A row of LEDs under a monitor lamp must light the desk in front and leave the screen behind it dark. This part shapes the beam on one half of the lamp.

Datum: the LED strip's lower face and centreline.

- Twelve pairs of LEDs at 16 mm pitch, in a row 2 mm off centre towards the screen. Keep 13.5 × 3.5 mm clear around each pair.
- A 1.8 mm locating hole through the 0.8 mm strip, at mid-length on the LED row.
- Channel walls 5.2 mm either side of centre.
- Stay within 10.7 mm of a line 4.6 mm above the datum and, from 3.3 mm below the datum down, within 4.9 mm of centre; a lens slides in outside that.
- On the screen's side, cut off light from the row's centre at no more than 20° from straight down. Towards the desk, open to at least 30°.
- The face that lies on the strip must not conduct.
- 100,000 a year, two per lamp.

The beam needs two different edges, so the trough is lopsided. The wall on the screen's side leans inward by about 5°, and its tip cuts the row's centre off at about 15°. The wall on the desk's side opens at 34°.

It is moulded in polycarbonate, then vacuum-metallised inside and lacquered, with the back left bare. An inward wall would lock on a straight core, so the part is drawn 8° off square to its roof. That leaves about 3° of draft on this wall. The openings for the LEDs are cut along the same slant.

Walls and roof are 1.1 mm thick. All tips stay about 10.6 mm from the lens's centre line. Twelve openings of 13.9 × 3.9 mm take the LED pairs. The slant shifts them 0.15 mm through the roof, so at 13.6 × 3.6 mm their lower edge would stand 0.1 mm inside the 3.5 mm on the screen's side. Their 0.3 mm corner radii would also cut into the corners of the clear area. At the size chosen, the lower edge clears the 3.5 mm by 0.05 mm on that side, and the radii clear the corners by 0.03 mm.

A tapered peg, 1.6 mm at its root, stands between the two middle openings and locates the part in the strip's hole. It is 0.6 mm high, so it ends short of the strip's far face.

The model, in FreeCAD:

```python
"""Reflector. A mirror trough that throws the light away from the screen, through the clear lens."""

from math import cos, radians, sin
import FreeCAD as App
import Part
from FreeCAD import Vector

STRIP_T = 0.8
LED_PITCH, LED_Y, OPENINGS, OPENING_L, OPENING_W = 16, 2, 12, 13.9, 3.9  # with room for the slant through the roof
OPENING_R = 0.3
REFLECTOR_L = 195
REFLECTOR_LEAN = 8
ROOF_T = 1.1
PEG_HOLE = 1.8
REFLECTOR_OUT = [(-4.3, -5.1), (-0.8, 0), (5.05, 0), (4.6, -4.95)]
REFLECTOR_IN = [(3.5, -5.4), (3.85, -ROOF_T), (-0.2, -ROOF_T), (-3.2, -5.5)]


def turned(y, z, angle):
    """A point of a section, turned about x."""
    return y * cos(radians(angle)) - z * sin(radians(angle)), y * sin(radians(angle)) + z * cos(radians(angle))


def along_x(points, length):
    """An outline of (y, z), drawn out evenly to both sides."""
    section = Part.makePolygon([Vector(-length / 2, y, z) for y, z in points + points[:1]])
    return Part.Face(section).extrude(Vector(length, 0, 0))


def rounded_rect(length, width, radius):
    """A rectangular face about the origin, with rounded corners."""
    x, y = length / 2 - radius, width / 2 - radius
    arcs = [
        Part.makeCircle(radius, Vector(cx, cy, 0), Vector(0, 0, 1), 90 * i, 90 * (i + 1))
        for i, (cx, cy) in enumerate([(x, y), (-x, y), (-x, -y), (x, -y)])
    ]
    edges = []
    for arc, following in zip(arcs, arcs[1:] + arcs[:1]):
        start = arc.valueAt(arc.LastParameter)
        end = following.valueAt(following.FirstParameter)
        edges += [arc, Part.makeLine(start, end)]
    return Part.Face(Part.Wire(edges))


outline = rounded_rect(OPENING_L, OPENING_W, OPENING_R)
opening = outline.extrude(Vector(0, *turned(0, -1, -REFLECTOR_LEAN)) * (2 * ROOF_T))
openings = [
    opening.translated(Vector((i - (OPENINGS - 1) / 2) * LED_PITCH, LED_Y, 0))
    for i in range(OPENINGS)
]

peg = Part.makeCone(PEG_HOLE / 2 - 0.1, PEG_HOLE / 2 - 0.25, STRIP_T - 0.2, Vector(0, LED_Y, 0))

reflector = along_x(REFLECTOR_OUT + REFLECTOR_IN, REFLECTOR_L)
for tool in openings:
    reflector = reflector.cut(tool)
reflector = reflector.fuse(peg)

result = reflector
Part.show(result)
```
